- Job: spans an axle carrier on a small robot and holds down a rubber ball that stops the body from lifting off its axle.
- Datum: carrier's centre line (x = 0) and axle (y = 0), seen from above.
- Stands on four standoffs, 4.5 mm hexagon, M2.5 threads: (±34, 12.5) and (±30.5, −8.5).
- Ball below at (0, −6.5); its neck buttons into a 9 mm hole in 1.5 mm sheet.
- Two turning motor shafts, 5.4 mm thick, reach in to x = ±32 on y = 0. Their tops stand 1.2 mm above the bridge's underside.
- Motor brackets' inner faces: x = ±39.5.
- Load: when the robot is picked up, an axle of 2.3 N hangs here; take 10 N upwards on the ball for a snatch.
- Dry rooms; 4,000 a year.

The two shafts decide the outline. They stand in the bridge's own level, so a plain rectangle over the four standoffs would foul them. I draw the sides in to x = ±28 beside the axle, 4 mm from the shaft ends, and let four ears reach out to the standoffs. The outer ears end at x = ±37.5, 2 mm inside the brackets.

The piece stays flat: 1.5 mm 5052-H32, laser-cut, tumbled and anodised. It is 75 mm wide and 30 mm deep.

A 48 × 9 mm window and two slots lighten it. The weakest section is the centre line, where window and ball hole leave 12 mm. Taken as a beam on supports 61 mm apart, 10 N gives 10 × 61 / 4 = 153 N·mm. On 4.5 mm³ that is 34 MPa, about a fifth of the sheet's yield strength. Two 3.4 mm holes are left for ties.

CAD program (build123d, mm):

```python
"""Carrier bridge."""

from build123d import *

WHEELBASE = 133
AXLE_Y = WHEELBASE / 2
SHEET = 1.5
M25_HOLE = 2.7
M3_HOLE = 3.4
OUTER_POST = (34, 79)
INNER_POST = (30.5, 58)
BALL_ROWS = (48, 72)
REBOUND_Y = sum(BALL_ROWS) / 2
BALL_HOLE = 9
CARRIER_TO = 83
BRIDGE_TIE_HOLE = (13.5, 66)
EAR_R = 3.5
PLATE_R = 2
BRIDGE_FROM, BRIDGE_WAIST_X, BRIDGE_EAR_Y = 53, 28, 75
WINDOW_R = 4
BRIDGE_WINDOWS = [(0, 75, 48, 9)]
BRIDGE_SLOTS = [(17.5, 59, 16, 6)]


def pair(x, y):
    return [(-x, y), (x, y)]


def both_sides(half):
    """A closed outline from its +x half."""
    return half + [(-x, y) for x, y in reversed(half)]


def openings(windows, slots, places):
    with BuildSketch() as cut:
        for x, y, width, length in windows:
            with Locations(*set(places(x, y))):
                RectangleRounded(width, length, WINDOW_R)
        for x, y, width, length in slots:
            with Locations(*set(places(x, y))):
                SlotOverall(max(width, length), min(width, length), rotation=90 * (length > width))
    return cut.sketch


def by_axle(x, y):
    return pair(x, y - AXLE_Y)


def bridge_profile():
    """y runs from the axle. The waist clears the motors' inner shafts."""
    outer_ear, inner_ear, inner_end = OUTER_POST[0] + EAR_R, INNER_POST[0] + EAR_R, INNER_POST[1] + EAR_R
    half = [(inner_ear, BRIDGE_FROM), (inner_ear, inner_end), (BRIDGE_WAIST_X, inner_end), (BRIDGE_WAIST_X, BRIDGE_EAR_Y), (outer_ear, BRIDGE_EAR_Y), (outer_ear, CARRIER_TO)]
    with BuildSketch() as bridge:
        Polygon(*both_sides([(x, y - AXLE_Y) for x, y in half]), align=None)
        fillet(bridge.vertices(), PLATE_R)
        for places, d in (([OUTER_POST, INNER_POST], M25_HOLE), ([BRIDGE_TIE_HOLE], M3_HOLE)):
            with Locations(*[p for x, y in places for p in by_axle(x, y)]):
                Circle(d / 2, mode=Mode.SUBTRACT)
        with Locations((0, REBOUND_Y - AXLE_Y)):
            Circle(BALL_HOLE / 2, mode=Mode.SUBTRACT)
        add(openings(BRIDGE_WINDOWS, BRIDGE_SLOTS, by_axle), mode=Mode.SUBTRACT)
    return bridge.sketch


with BuildPart() as bridge:
    extrude(bridge_profile(), amount=SHEET)

result = bridge.part
```
